Our tracked load carrier has a watertight hull formed from 5 mm HDPE sheet. Under its bow is a flat ramp that brush and stones scrape. I want three raised ribs across it, to take the scuffs and stiffen the panel; forming can't draw detail that fine.

The ramp is 248 mm wide between side walls that fall away from it at 60°, with inside corners of 12 mm radius. Up the slope there is about 90 mm of flat. Keep the first 12 mm at the lower end free. The ribs must add no holes to the hull, and live with mud, sun and −10 to 40 °C. We need 90 a year.

No holes means welding, and HDPE welds only to itself, so the rib is HDPE like the hull. It is a plain prism, cut to length on the saw from a bevelled strip.

The length follows from the corners. Each 12 mm radius at a 60° bend takes 12 × tan 30° = 7 mm off the flat, so 248 leaves 234 mm, and the rib is 234 mm long. Longer, it would ride up on the radii.

The base is 22 mm wide. Three side by side take 66 mm, which with the free 12 mm fits the 90 mm slope. The rib stands 11 mm high, over twice the wall's thickness, so there is plastic to wear away before the hull is touched. Its crown is 5 mm wide. One flank is steep, and the other slopes down to an upright edge of 2 mm. A feather edge there would melt away under the hot gas before the bead had taken.

The model, in FreeCAD:

```python
"""Bow rib."""

import FreeCAD as App
import Part
from FreeCAD import Vector

RIB_LENGTH = 234
RIB_PITCH = 22
RIB_HEIGHT = 11

RIB_SECTION = [(0, 0), (RIB_PITCH, 0), (RIB_PITCH, 2), (7, RIB_HEIGHT), (2, RIB_HEIGHT)]

# a strip welded on, as the sheet won't draw so finely
points = [Vector(-RIB_LENGTH / 2, y, z) for y, z in RIB_SECTION]
section = Part.Face(Part.makePolygon(points + points[:1]))
rib = section.extrude(Vector(RIB_LENGTH, 0, 0))

result = rib
Part.show(result)
```
